We need a post for the small gearmotor that swings one drumstick on a tracked robot.

Take the upper face of the wooden deck strip as datum. The strip is 4 mm thick and may be recessed by 1.2 mm. Two braces, 13 mm high, are glued to the strip and the post, one before the post and one behind it. The motor's output axis runs across the robot, 57.7 mm above the datum. Its flat rear face lies 4.6 mm behind the axis, and reaches 2.9 mm above and 12.8 mm below it. The motor body is 8.5 mm wide along the axis. That rear face leans 4.4° backwards from square to the deck, which brings it nearly plumb, as the deck itself slopes.

The motor weighs 5 g and stalls at 12 N mm. The stick strikes an upright surface 58 mm above the axis, which is about 116 mm above the datum. Indoor use, two a year.

With the motor stalled, the stick pushes with 12 / 58 = 0.21 N, and at 116 mm above the deck that bends the foot with 24 N mm. A beech lath 7.5 mm wide and 2 mm thick has a section modulus of 5 mm³, so the stress is 4.8 MPa. The blow itself is harder, as the stick arrives at speed. It swings less than a quarter turn, in which the motor does at most 12 × 1.57 = 19 N mm of work. Suppose that the lath's free 32 mm between braces and motor took all of it. With beech at 12 000 MPa they give 4.1 mm per newton at the stick's tip, so the force would reach √(2 × 19 / 4.1) = 3.0 N, and the stress just above the braces 3.0 × 103 / 5 = 62 MPa. Beech breaks at about 100 MPa, so the lath holds, and it needs only a saw.

It is 62.2 mm long. That covers 1.2 mm in the deck's recess and lets the top end 3.5 mm above the motor's axis. The motor's rear face then has about 16 mm of height to be glued to. The lath's broad side faces the motor.

The foot is sawn at 4.4°, so it beds flat in the recess while the post leans as asked. The top is left square, since nothing rests on it.

The part in FreeCAD (millimetres):

```python
"""Hi-hat upright. Z runs up along the post from the middle of its foot, which stands 1.2 mm under the deck strip's upper face; +Y is rearwards, the way the post leans."""

from math import asin, cos, degrees, radians, sin, tan
import FreeCAD as App
import Part
from FreeCAD import Vector

PITCH = 13.7
TREAD_H = 5
PIN_D = 1.6
PIN_LOOSE = 2
LOOSE_AT = PITCH - 0.1  # between the two pin holes of a track link
RUN_PITCH = LOOSE_AT + (PIN_LOOSE - PIN_D) / 2  # from pin to pin in the taut track
SEAT_R = 17.85  # the pins' middles, seated in a wheel
WRAP = 2 * asin(RUN_PITCH / 2 / SEAT_R)  # radians from pin to pin round a wheel
AXLE_Z = SEAT_R * sin(1.5 * WRAP) + TREAD_H
WHEELBASE = 83.3  # between the tracks' front and rear wheels
AXLE_D = 6
BOX_H = 22.5
PAGER_Y = (-8.3, 4.6)
STRIP_T = 4
SEAT_DEPTH = 0.8
DECK_UNDER = AXLE_D / 2 - SEAT_DEPTH
DECK_MID = DECK_UNDER + STRIP_T
SLOPE = degrees(asin((BOX_H - AXLE_D) / 2 / WHEELBASE))  # axle and gearboxes lie under the same strips
DECK = App.Placement(Vector(0, 0, AXLE_Z), App.Rotation(Vector(1, 0, 0), SLOPE))
LATH_W, LATH_T = 7.5, 2
HOUSING_DEPTH = 1.2
UPRIGHT_SKEW = 4.4
UPRIGHT_INSET = 2
UPRIGHT_RISE = 3.5
POST_FOOT = DECK_MID - HOUSING_DEPTH
HIHAT_AT = Vector(-8, 16, 87.4)


def frame(origin, x_dir, z_dir):
    return App.Placement(origin, App.Rotation(x_dir, z_dir.cross(x_dir), z_dir, "ZXY"))


def leaning(origin, lean):
    """A stick's gearmotor: output to the left, crank down, top leaning forward."""
    return frame(origin, Vector(0, sin(radians(lean)), -cos(radians(lean))), Vector(1, 0, 0))


HIHAT = leaning(HIHAT_AT, SLOPE - UPRIGHT_SKEW)


def upright_foot(motor):
    """Where a stick's upright stands in its housing, in deck coordinates, and its length."""
    offset = Vector(-UPRIGHT_RISE, PAGER_Y[1] + LATH_T / 2, -UPRIGHT_INSET - LATH_W / 2)
    place = DECK.inverse() * motor * App.Placement(offset, App.Rotation())
    length = (place.Base.z - POST_FOOT) / cos(radians(UPRIGHT_SKEW))
    return place.multVec(Vector(length, 0, 0)), length


length = upright_foot(HIHAT)[1]
mitre = UPRIGHT_SKEW
width = LATH_W
thick = LATH_T
top = 0

foot_rise, top_rise = (thick / 2 * tan(radians(angle)) for angle in (mitre, top))
points = [
    Vector(-width / 2, -thick / 2, -foot_rise),
    Vector(-width / 2, thick / 2, foot_rise),
    Vector(-width / 2, thick / 2, length + top_rise),
    Vector(-width / 2, -thick / 2, length - top_rise),
]
outline = Part.Face(Part.makePolygon(points + points[:1]))

result = outline.extrude(Vector(width, 0, 0))
Part.show(result)
```
